The front wall of a robot arm's lift carries the guide rail, joins the lift's floor to its top plate, and ends the 40 mm stroke. From the rail's centre line and the floor's underside, the 9 mm rail has M3 screws at -22.5, -2.5, 17.5, 37.5 and 57.5 mm; the floor's M3 threads are 16 mm to each side at 4 mm; the top plate rests at 74 mm with screw holes 31 mm to each side; at the lowest point the base is at -55 mm and a sensor's 8 mm slot, 20 mm to the right and centred 3 mm behind the rail's back, is open from -51 to -41 mm; at the highest the deck's underside is at 11 mm, with an opening 75 mm wide. The motor can stall with 80 N upward, 54 mm behind the wall's middle; a tray leaves 45 mm on the right, ethanol may drip on it, and 300 are made a year.

One flat plate can do all these jobs if its outline does the work, so it is milled from 6 mm aluminium and nickel-plated. The stall bends it most just below the floor, where it is 34 mm wide: at most 80 x 54 / (31 x 6²/6) = 23 MPa across a rail hole.

Above the floor the wall is 72 mm wide and passes the opening with 1.5 mm to each side. Lower down, wings 88 mm across meet the deck's underside at the top of the stroke. Each touches over 4.5 x 6 mm, so a stall presses with 80/54 = 1.5 MPa. Round reliefs beside the wings keep the cutter's corner radius off these faces.

A leg goes on below the floor, because the rail does too. Its 20 mm wide tail lands on the base. Beside the tail the leg ends 7 mm higher and serves as the sensor's flag, with 1 mm of air on each side in the slot.

The top plate's screws go into M3 threads in the upper edge, with 1.5 mm of metal on each side.

CAD program (FreeCAD, mm):

```python
"""Lift slide. The lift's front wall. Its tail ends the stroke on the base, its wings under the deck.

Heights count from the bench, with the lift 14 mm above its lowest point: the floor's underside is at z = 80.
"""

import FreeCAD as App
import Part
from FreeCAD import Vector

UP = Vector(0, 0, 1)
FRONT = Vector(0, -1, 0)
REAR = Vector(0, 1, 0)
SIDES = (-1, 1)
PITCH = {1.6: 0.35, 2: 0.4, 2.5: 0.45, 3: 0.5, 4: 0.7, 5: 0.8, 10: 1}
CORE = {1.6: 1.25, 2: 1.6, 2.5: 2.05, 3: 2.5, 4: 3.3, 5: 4.2, 10: 9}
CLEAR = {1.6: 1.8, 2: 2.4, 2.5: 2.9, 3: 3.4, 4: 4.5, 5: 5.5}
FOOT_H, SLAB, WALL_H = 3, 8, 106
BASE_TOP = FOOT_H + SLAB
DECK_UNDER = BASE_TOP + WALL_H
STROKE = (-14, 26)
LIFT_W = 72
LIFT_TOP = 160
LIFT_T = 6
LIFT_UNDER, LIFT_FLOOR = LIFT_TOP - LIFT_T, 80
FLOOR_MID = LIFT_FLOOR + LIFT_T / 2
SLIDE_SCREWS, FLOOR_SCREWS = (-31, 31), (-16, 16)
RAIL_TOP = 145
RAIL_PITCH = 20
RAIL_HOLES = [RAIL_TOP - 7.5 - RAIL_PITCH * k for k in range(5)]
FORK_X = 20
FLAG_Z = 32


def bore(spot, way, d, depth):
    """A hole's cylinder, sunk from a spot on a face that looks that way."""
    return Part.makeCylinder(d / 2, depth, spot, way * -1)


def tapped(spot, way, d, depth):
    return [bore(spot, way, d, depth), bore(spot, way, CORE[d], depth + 3 * PITCH[d])]


wing, tail = DECK_UNDER - STROKE[1], BASE_TOP - STROKE[0]
half = LIFT_W / 2

lower = Part.makePolygon([Vector(x, 0, z) for x, z in (
    (half + 3.5, wing), (44, wing), (44, LIFT_FLOOR),
    (FORK_X + 4, LIFT_FLOOR), (FORK_X + 4, FLAG_Z), (10, FLAG_Z),
    (10, tail), (-10, tail), (-10, LIFT_FLOOR),
    (-44, LIFT_FLOOR), (-44, wing), (-half - 3.5, wing))])
upper = Part.makePolygon([Vector(x, 0, z) for x, z in (
    (-half, wing), (-half, LIFT_UNDER), (half, LIFT_UNDER), (half, wing))])
left_relief, right_relief = [  # reliefs beside the stop faces
    Part.Arc(Vector(side * (half + 3.5), 0, wing),
             Vector(side * (half + 1.75), 0, wing - 1.75),
             Vector(side * half, 0, wing)).toShape() for side in SIDES]
outline = Part.Wire([lower, left_relief, upper, right_relief])
slide = Part.Face(outline).extrude(REAR * LIFT_T)

holes = [bore(Vector(0, 0, z), FRONT, 3, LIFT_T) for z in RAIL_HOLES]
holes += [bore(Vector(x, 0, FLOOR_MID + 1), FRONT, CLEAR[3], LIFT_T) for x in FLOOR_SCREWS]
for x in SLIDE_SCREWS:
    holes += tapped(Vector(x, LIFT_T / 2, LIFT_UNDER), UP, 3, 8)
for hole in holes:
    slide = slide.cut(hole)

result = slide
Part.show(result)
```
